- Turning body of a robot arm, between base and shoulder. Dusty hall; 300 a year; no tool over 15,000 euros.
- Datum: turning axis; x forward, y left, z up from the base's mounting face.
- Turning reducer, from below at z 285: pilot 390, 16 × M16 on 432.
- Its motor, plate and oil tank stand inside, x −272 to 2, y −60 to 130, up to z 615, and enter from above.
- Shoulder at x 350, z 675. Reducer and swinging arm on the right, at y 0: pilot 300, 20 × M16 on 362. Motor on the left, at y 34: pilot 180, 4 × M12 on 215.
- Shoulder torque: 17 kN m.
- Counterbalance pin: 50 bore, 70 deep from y −212, at x −438, z 633. It pulls up to 48 kN at y −235.
- Stop pads, 30 thick: faces at 0° and −153° about the shoulder, radius 233.
- Lifting pockets: flats at y 258 and −88, z 490.

Two large bearings at right angles, a motor inside and a pin far behind call for a hollow, closed shape. Ductile iron, sand cast on its side over one core, gives it with a pattern instead of a costly die. Walls are 13 mm, down to about 10 where the tail slants off to the left and up to 40 behind the tail boss, and the shape narrows toward both sides for draft.

A pot wraps the shoulder motor and carries its torque into the turntable. A saddle runs from the pot to the tail. In its top a 370 × 206 mm hatch lets the inner motor down with 7 mm to spare at the tighter side.

The tail boss is a cone. At its root, 150 mm from the load, 48 kN bends a 119 mm section with a 44 mm core to about 44 MPa. The wall that carries the boss has the hollow tail right behind it. At 13 mm like the others it would take 48 kN × 0.157 m = 7.5 kN m; as a plate held 100 mm from the boss's axis, it would bend to about 340 MPa, and ductile iron yields at 250 to 320. So within 100 mm of that axis the wall grows inward to 40 mm, and from there it tapers back to 13. Its middle then lies 170 mm from the load, which makes 8.2 kN m, and it bends to about 40 MPa.

On the right the casting steps back ahead of x 100, so the link arm can swing there; only the stop lugs stand out. One lug has a buttress into the pot.

The large seats are milled under the foot and, from both sides, across the shoulder.

The part in build123d (millimetres):

```python
"""Column."""

import math
from functools import cache
from build123d import *

A2_OUT, A2_UP = 350, 675
LIMITS = {"A1": (-185, 185), "A2": (-140, -5), "A3": (-120, 155), "A4": (-350, 350), "A5": (-125, 125), "A6": (-350, 350)}
MASTERING = {"A1": 26, "A2": -120, "A3": 0, "A4": 0, "A5": 0, "A6": 0}  # where each gauge's probe meets its dimple
OVERRUN = 2  # degrees from a limit to its stop
PITCH = {3: 0.5, 4: 0.7, 5: 0.8, 6: 1.0, 8: 1.25, 10: 1.5, 12: 1.75, 16: 2.0, 20: 2.5, 24: 3.0}


def polar(radius, angle, centre=(0, 0)):
    return centre[0] + radius * math.cos(math.radians(angle)), centre[1] + radius * math.sin(math.radians(angle))


def circle_of(count, diameter, first=0, centre=(0, 0)):
    return [polar(diameter / 2, first + 360 * k / count, centre) for k in range(count)]


def corners(u, v, centre=(0, 0)):
    return [(centre[0] + i * u, centre[1] + j * v) for i, j in ((1, 1), (-1, 1), (-1, -1), (1, -1))]


def spot(at, out, along=None):
    """A place on a surface: z points out of it, x runs along."""
    return Plane(origin=at, x_dir=along, z_dir=out).location


def level(axis, height):
    """The sketch plane across an axis: (y, z) across X, (x, z) across Y, (x, y) across Z."""
    return {"X": Plane.YZ.offset(height), "Y": Plane.XZ.offset(-height), "Z": Plane.XY.offset(height)}[axis]


def radial(axis, height, radius, angle, centre=(0, 0)):
    """A place on a cylinder about an axis: z points outward, x runs round it."""
    return level(axis, height).location * Pos(*centre) * Rot(0, 0, angle) * spot((radius, 0, 0), (1, 0, 0), (0, 1, 0))


SMALL_PAD, LARGE_PAD, PAD_SCREWS = (56, 32, 30, 6), (56, 64, 30, 6), [(-16, 0), (16, 0)]
PAD_FACE = 80
PAD_THICK = SMALL_PAD[2]
PAD_STOCK = 3


def pad_seat(axis, height, radius, angle, side, centre=(0, 0), thick=PAD_THICK):
    """The seat of a pad whose face lies on the ray at angle and looks anticlockwise (side 1) or clockwise (-1)."""
    return level(axis, height).location * Pos(*centre) * Rot(0, 0, angle) * spot((radius, -side * thick, 0), (0, side, 0), (1, 0, 0))


def behind(radius, depth, angle, side, centre=(0, 0)):
    """A point that lies depth behind the face of such a pad."""
    return polar(depth, angle - 90 * side, polar(radius, angle, centre))


LONG_GAUGE = 57
A1_DIMPLE = (305, -102)  # the dimple's radius and angle
REDUCERS = {
    "A1": dict(back=-55, pilot=390, flange=470, thick=35, body=390, front=70, carrier=290, floor=5, face=95, spigot=200,
               outer=circle_of(16, 432, 11.25), outer_d=16, inner=circle_of(12, 245, 15), inner_d=16),
    "A2": dict(back=-8, pilot=300, flange=395, thick=35, body=330, front=135, carrier=290, floor=20, face=145, spigot=180,
               outer=circle_of(20, 362, 9), outer_d=16, inner=circle_of(12, 236, 15), inner_d=16),
    "A3": dict(back=-55, step=(200, -20), pilot=265, flange=325, thick=30, body=272, front=54, carrier=240, floor=-12, face=60, spigot=140,
               outer=circle_of(16, 298, 11.25), outer_d=12, inner=circle_of(12, 190, 15), inner_d=16),
    "A4": dict(back=-20, pilot=190, flange=238, thick=74, body=198, front=76, carrier=192, floor=10, face=85, spigot=90,
               outer=circle_of(12, 216, 15), outer_d=10, inner=circle_of(12, 172), inner_d=10, sunk=11, seam=40),
    "A6": dict(back=-6, pilot=140, flange=206, thick=26, body=160, front=30, carrier=150, floor=4, face=35, spigot=50,
               outer=circle_of(12, 186, 15), outer_d=8, inner=circle_of(6, 104, 15), inner_d=10, sunk=9),
}
LARGE = dict(size=190, length=245, flange=16, notch=64, pilot=180, bolts=circle_of(4, 215, 45), bolt_d=12, shaft=32, shaft_length=58, key=(10, 3),
             shoulder=5, centre=(12, 28), socket=40, power=(122, 0, -132), signal=(122, 0, -186), plug_way=(1, 0, 0))
PILOT_DEPTH = 4
A2_AT, TAIL_AT = (A2_OUT, A2_UP), (-438, 633)
TABLE_UNDER, TABLE_RADIUS = 285, 255
TURNTABLE = [(0, TABLE_UNDER - 4), (TABLE_RADIUS, TABLE_UNDER - 4), (TABLE_RADIUS, 326, 12), (0, 354)]
DRESS_PLATE_SCREWS = circle_of(8, 492)
DRAINS = [(-272, -55), (-278, 20), (-262, 95)]
COLUMN_WALL, COLUMN_RIGHT, COLUMN_LEFT = 13, -85, 255
COLUMN_ROWS = [(COLUMN_RIGHT, 213, 208, (-150, 1105, 400), (-430, 631, 69), -263), (0, 225, 212, (-150, 1110, 400), (-438, 633, 72), -270),
               (85, 213, 208, (-150, 1105, 400), (-424, 630, 69), -263), (160, 180, 199, (-142, 1082, 400), (-335, 600, 64), -244),
               (215, 132, 182, (-125, 1050, 400), (-225, 575, 58), -165), (COLUMN_LEFT, 75, 158, (-95, 1030, 400), (-10, 520, 52), -30)]
POT_MOUTH, A2_MOTOR_SEAT, A2_MOTOR_SEAT_D = 286, 34, 250
SHOULDER_STEP = (100, 345)  # right of the middle the column ends behind this x and below this z
HATCH, HATCH_AT = (370, 206), (-108, 36)
TAIL_FACE, TAIL_BORE_DEPTH = -212, 70
TAIL_WALL, TAIL_WALL_RADIUS = 40, 100  # the thicker wall that carries the tail boss
TAIL_PAD, TAIL_PAD_TOP, TAIL_PAD_HOLES = (64, 140), 708, [(TAIL_AT[0], y) for y in (-48, 48)]
A2_STRIKER = (-66, -52)
A2_STRIKER_END = -20
A2_STOP_RADIUS, A2_LUG_END = 233, -86
A2_STOPS = [(A2_STRIKER[1] - 90 - LIMITS["A2"][0] + OVERRUN, -1), (A2_STRIKER[0] - 90 - LIMITS["A2"][1] - OVERRUN, 1)]
A2_PADS = [pad_seat("Y", A2_STRIKER_END - LARGE_PAD[1] / 2, A2_STOP_RADIUS, *stop, A2_AT) for stop in A2_STOPS]
A2_LUGS = [[(249, 16), (249, 28), (206, 38), (206, 22)], [(268, -176), (206, -176)]]  # radius and angle of their corners behind the pad
A2_GAUGE_ANGLE, A2_GAUGE_Y, A2_DIMPLE_R, GAUGE_FACE = 22, -70, 184, (40, 34)
POCKET_UP = 490
POCKET_PLATE = (160, 180)
POCKET_SCREWS = corners(60, 70)
LEFT_PAD, RIGHT_PAD = (90, 258), (10, -88)  # x, y
DRESS_ANGLES = (122, 64, -8)
A1_GAUGE_AT = polar(A1_DIMPLE[0], A1_DIMPLE[1] - MASTERING["A1"])
DRESS_STUDS = [*(polar(360, angle) for angle in DRESS_ANGLES), (-90, -295)]
AXIS_CLAMP = spot((0, COLUMN_RIGHT + COLUMN_WALL, 620), (0, 1, 0), (0, 0, 1))
COLUMN_DRESS = [spot((-503.5, 50, 632), (-1, 0, 0), (0, 0, -1)),
                *[spot((*at, TABLE_UNDER), (0, 0, 1), (*polar(1, angle - 90), 0)) for angle, at in zip(DRESS_ANGLES, DRESS_STUDS)]]
COLUMN_CONDUIT = [spot((-507, -35, 632), (-1, 0, 0), (0, 0, -1)), spot((*DRESS_STUDS[-1], TABLE_UNDER), (0, 0, 1), (1, 0, 0))]
COLUMN_PLUGS = [spot((x, A2_MOTOR_SEAT, z), (0, 1, 0)) for x, z in circle_of(2, 220, 90, A2_AT)]
COLUMN_GAUGES = [spot((*A1_GAUGE_AT, TABLE_UNDER), (0, 0, 1)), radial("Y", A2_GAUGE_Y, A2_DIMPLE_R + LONG_GAUGE, A2_GAUGE_ANGLE, A2_AT)]
CUT = Mode.SUBTRACT
WAYS = {"X": (1, 0, 0), "Y": (0, 1, 0), "Z": (0, 0, 1)}
CENTRE = [(0, 0)]


def discs(diameter, at=CENTRE):
    with BuildSketch() as sketch:
        with Locations(*at):
            Circle(diameter / 2)
    return sketch.sketch


def pad(width, height, radius=0, at=(0, 0), turn=0):
    with BuildSketch() as sketch:
        with Locations(at):
            if radius:
                RectangleRounded(width, height, radius, rotation=turn)
            else:
                Rectangle(width, height, rotation=turn)
    return sketch.sketch


def outline(points):
    """A polygon; a third number rounds that corner."""
    flat = [p[:2] for p in points]
    area = sum(a[0] * b[1] - a[1] * b[0] for a, b in zip(flat, flat[1:] + flat[:1]))
    with BuildSketch() as sketch:
        Polygon(*(flat if area > 0 else flat[::-1]), align=None)
        for u, v, radius in (p for p in points if len(p) == 3):
            fillet(sketch.vertices().sort_by_distance((u, v, 0))[0], radius)
    return sketch.sketch


def wrap(circles, inset=0):
    """The outline of a band laid anticlockwise round circles (u, v, radius); a negative radius presses it in from outside."""
    circles = [(Vector(u, v), r - inset) for u, v, r in circles]
    normals = [math.degrees(math.atan2((b - a).Y, (b - a).X) - math.acos((p - q) / (b - a).length)) for (a, p), (b, q) in zip(circles, circles[1:] + circles[:1])]
    with BuildSketch() as sketch:
        with BuildLine():
            for k, (centre, r) in enumerate(circles):
                sweep = (normals[k] - normals[k - 1]) % 360 - (360 if r < 0 else 0)
                arc = ThreePointArc(*(centre + Vector(polar(r, normals[k - 1] + sweep * f)) for f in (0, 0.5, 1)))
                following, s = circles[(k + 1) % len(circles)]
                Line(arc @ 1, following + Vector(polar(s, normals[k])))
        make_face()
    return sketch.sketch


def slab(axis, sketch, start, end, mode=Mode.ADD):
    extrude(level(axis, min(start, end)) * sketch, abs(end - start), dir=WAYS[axis], mode=mode)


def boss(axis, diameter, start, end, at=CENTRE):
    slab(axis, discs(diameter, at), start, end)


def bore(axis, diameter, start, end, at=CENTRE):
    slab(axis, discs(diameter, at), start, end, CUT)


def drafted(axis, *sections, mode=Mode.ADD):
    """A ruled loft through (height, sketch) pairs."""
    loft([level(axis, height) * sketch for height, sketch in sections], ruled=True, mode=mode)


def spin(axis, profile, at=(0, 0), mode=Mode.ADD):
    """Revolves (radius, height) points about an axis through at."""
    origin = level(axis, 0).from_local_coords(at)
    out = Vector({"X": (0, 0.6, -0.8), "Y": (-0.6, 0, -0.8), "Z": (-0.8, -0.6, 0)}[axis])
    revolve(Plane(origin, out, out.cross(Vector(WAYS[axis]))) * outline(profile), Axis(origin, WAYS[axis]), mode=mode)


def seat(axis, diameter, mouth, floor, at=(0, 0), lead=1):
    """A bore with a lead-in chamfer at its mouth."""
    r, way = diameter / 2, math.copysign(lead, floor - mouth)
    spin(axis, [(0, mouth), (r + lead, mouth), (r, mouth + way), (r, floor), (0, floor)], at, CUT)


def stud_holes(places, diameter, depth):
    with Locations(*[place * Pos(0, 0, -depth) for place in places]):
        Cylinder(diameter / 2, depth + 2, align=(Align.CENTER, Align.CENTER, Align.MIN), mode=CUT)


def gauge_hole(place):
    stud_holes([place], 8, 14)
    stud_holes([place], 8 - PITCH[8], LONG_GAUGE - 10)


def pad_screws(places, screws=PAD_SCREWS):
    return [place * Pos(*at) for place in places for at in screws]


def flanks(places, length, height):
    """Faces cut by the side of a 20 mm end mill."""
    with BuildSketch() as stroke:
        with Locations((0, 10)):
            SlotCenterToCenter(length, 20)
    for place in places:
        extrude(place * (Plane.XZ * stroke.sketch), height / 2, both=True, mode=CUT)


def pad_faces(places, width, length=PAD_FACE):
    """The faces behind stop pads, and their screw holes."""
    flanks(places, length, width + 8)
    stud_holes(pad_screws(places), 6, 16)


def tapered(axis, points, root, end, radius=4):
    """A cast lug with round corners; points are its outline at its free end, and it grows by its draft toward the root."""
    tip = outline([(*at, radius) for at in points])
    drafted(axis, (root, Face(tip.wire().offset_2d(abs(end - root) / 40))), (end, tip))


def even(rows, count):
    """Rows at even steps, on curves that pass through the given ones without overshoot."""
    steps = [math.hypot(b[0] - a[0], max(abs(v - u) for u, v in zip(a[1:5], b[1:5]))) for a, b in zip(rows, rows[1:])]
    rates = [[(v - u) / h for u, v in zip(a, b)] for a, b, h in zip(rows, rows[1:], steps)]
    slopes = [rates[0], *([2 * p * q / (p + q) if p * q > 0 else 0 for p, q in zip(a, b)] for a, b in zip(rates, rates[1:])), rates[-1]]
    out = []
    for i in range(count):
        s, k = i * sum(steps) / (count - 1), 0
        while k < len(steps) - 1 and s > steps[k]:
            s, k = s - steps[k], k + 1
        t, h = s / steps[k], steps[k]
        out.append([(1 + 2 * t) * (1 - t) ** 2 * a + t * (1 - t) ** 2 * h * p + t * t * (3 - 2 * t) * b + t * t * (t - 1) * h * q
                    for a, b, p, q in zip(rows[k], rows[k + 1], slopes[k], slopes[k + 1])])
    return out


def column_body(wall=0):
    """Side outlines lofted across the column: foot, motor pot, saddle and tail."""
    rows = [(y + wall * inward, *tail, rear, front, pot, *saddle) for (y, front, pot, saddle, tail, rear), inward in zip(COLUMN_ROWS, (1, 0, 0, -0.4, -0.8, -1))]
    sections = [level("Y", y) * wrap([(front, 322, 22), (*A2_AT, pot), (sx, sz, -saddle), (tx, tz, tail), (rear, 322, 22)], wall)
                for y, tx, tz, tail, rear, front, pot, sx, sz, saddle in rows[:1] + even(rows[1:], 13)]
    with BuildPart() as part:
        loft(sections[:2])
        loft(sections[1:])
    return part.part


def shoulder_step(wall=0):
    x, z = SHOULDER_STEP[0] - wall, SHOULDER_STEP[1] - wall
    return outline([(x, z, 60 + wall), (700, z), (700, 1000), (x, 1000)])


@cache
def column_skin():
    with BuildPart() as part:
        add(column_body())
        drafted("Y", (-4, shoulder_step()), (-124, shoulder_step(4)), mode=CUT)
        spin("Z", TURNTABLE)
        spin("Y", [(0, -60), (62, -60), (50, TAIL_FACE + 22), (38, TAIL_FACE + 19), (37, TAIL_FACE - 3), (0, TAIL_FACE - 3)], TAIL_AT)
        for stop, back in zip(A2_STOPS, A2_LUGS):
            lug = [*(behind(r, PAD_THICK - PAD_STOCK, *stop, A2_AT) for r in (204, 265)), *(polar(*at, A2_AT) for at in back)]
            tapered("Y", lug, 0, A2_LUG_END)
            if stop == A2_STOPS[0]:  # a buttress runs from the front lug into the motor pot
                root = Face(outline([(*at, 4) for at in lug]).wire().offset_2d(-A2_LUG_END / 40))
                drafted("Y", (0, root), (70, scale(root, 0.2, about=(*polar(206, 20, A2_AT), 0), mode=Mode.PRIVATE)))
        for side in (1, -1):
            tapered("Y", corners(TAIL_PAD[0] / 2, 15, (TAIL_AT[0], TAIL_PAD_TOP - 15)), 0, side * TAIL_PAD[1] / 2)
        for (x, y), root in ((LEFT_PAD, 180), (RIGHT_PAD, -75)):
            size = [s + abs(y - root) / 8 for s in POCKET_PLATE]
            drafted("Y", (root, pad(*size, 14, (x, POCKET_UP))), (y + math.copysign(3, y), pad(*POCKET_PLATE, 12, (x, POCKET_UP))))
    return part.part


@cache
def column_room():
    with BuildPart() as part:
        add(column_body(COLUMN_WALL))
        slab("Y", shoulder_step(COLUMN_WALL + 3), -130, A2_MOTOR_SEAT + 3, CUT)
        slab("Z", pad(900, 700), 250, 330, CUT)
        for x, y in (LEFT_PAD, RIGHT_PAD):
            bore("Y", 34, y, y - math.copysign(26, y), [(x + u, POCKET_UP + v) for u, v in POCKET_SCREWS])
        boss("Z", REDUCERS["A1"]["pilot"] - 8, 240, 348)
        inside = COLUMN_RIGHT + TAIL_WALL  # the wall behind the tail boss tapers to the common one
        spin("Y", [(0, COLUMN_RIGHT), (TAIL_WALL_RADIUS + TAIL_WALL, COLUMN_RIGHT), (TAIL_WALL_RADIUS, inside), (0, inside)], TAIL_AT, CUT)
        boss("Y", 44, TAIL_FACE - 40, 0, [TAIL_AT])
        boss("Y", POT_MOUTH, 200, COLUMN_LEFT + 20, [A2_AT])
        slab("Z", pad(*HATCH, 30, HATCH_AT), 590, 900)
    return part.part


def motor_seat(axis, face, at=(0, 0), depth=20, seal=True):
    """Pilot, lip seal bore and screw holes of a large motor, which stands on the plus side of face."""
    seat(axis, LARGE["pilot"], face, face - PILOT_DEPTH, at)
    if seal:
        seat(axis, 72, face - PILOT_DEPTH, face - 18, at)
    bore(axis, 60, face, face - 32, [at])
    bore(axis, 12, face, face - depth, [(at[0] + u, at[1] + v) for u, v in LARGE["bolts"]])


turn, lift = REDUCERS["A1"], REDUCERS["A2"]
with BuildPart() as part:
    add(column_skin())
    add(column_room(), mode=CUT)
    bore("Z", 2 * TABLE_RADIUS + 6, 270, TABLE_UNDER)
    seat("Z", turn["pilot"], TABLE_UNDER, TABLE_UNDER + 15)
    bore("Z", 16, TABLE_UNDER, TABLE_UNDER + 32, turn["outer"])
    bore("Z", 6, TABLE_UNDER, TABLE_UNDER + 16, DRESS_PLATE_SCREWS)
    bore("Y", lift["flange"] + 9, -10, 0, [A2_AT])
    pad_faces(A2_PADS, LARGE_PAD[1])
    seat("Y", lift["pilot"], 0, 1 - lift["back"], A2_AT)
    bore("Y", 16, 0, 30, [(A2_OUT + u, A2_UP + v) for u, v in lift["outer"]])
    bore("Y", A2_MOTOR_SEAT_D, A2_MOTOR_SEAT, A2_MOTOR_SEAT + 6, [A2_AT])
    motor_seat("Y", A2_MOTOR_SEAT, A2_AT)
    bore("Y", 80, TAIL_FACE - 5, TAIL_FACE, [TAIL_AT])
    seat("Y", 50, TAIL_FACE, TAIL_FACE + TAIL_BORE_DEPTH, TAIL_AT)
    for x, y in (LEFT_PAD, RIGHT_PAD):
        slab("Y", pad(POCKET_PLATE[0] + 4, POCKET_PLATE[1] + 4, at=(x, POCKET_UP)), y, y + math.copysign(5, y), CUT)
        bore("Y", 12, y, y - math.copysign(22, y), [(x + u, POCKET_UP + v) for u, v in POCKET_SCREWS])
    bore("Z", 8, TABLE_UNDER, 345, DRAINS)
    stud_holes([AXIS_CLAMP, COLUMN_DRESS[0], COLUMN_CONDUIT[0]], 10, 24)
    stud_holes(COLUMN_PLUGS, 12, 30)
    flanks(COLUMN_GAUGES[1:], *GAUGE_FACE)
    gauge_hole(COLUMN_GAUGES[1])
    bore("Z", 10, TAIL_PAD_TOP - 24, TAIL_PAD_TOP + 2, TAIL_PAD_HOLES)

result = part.part
```
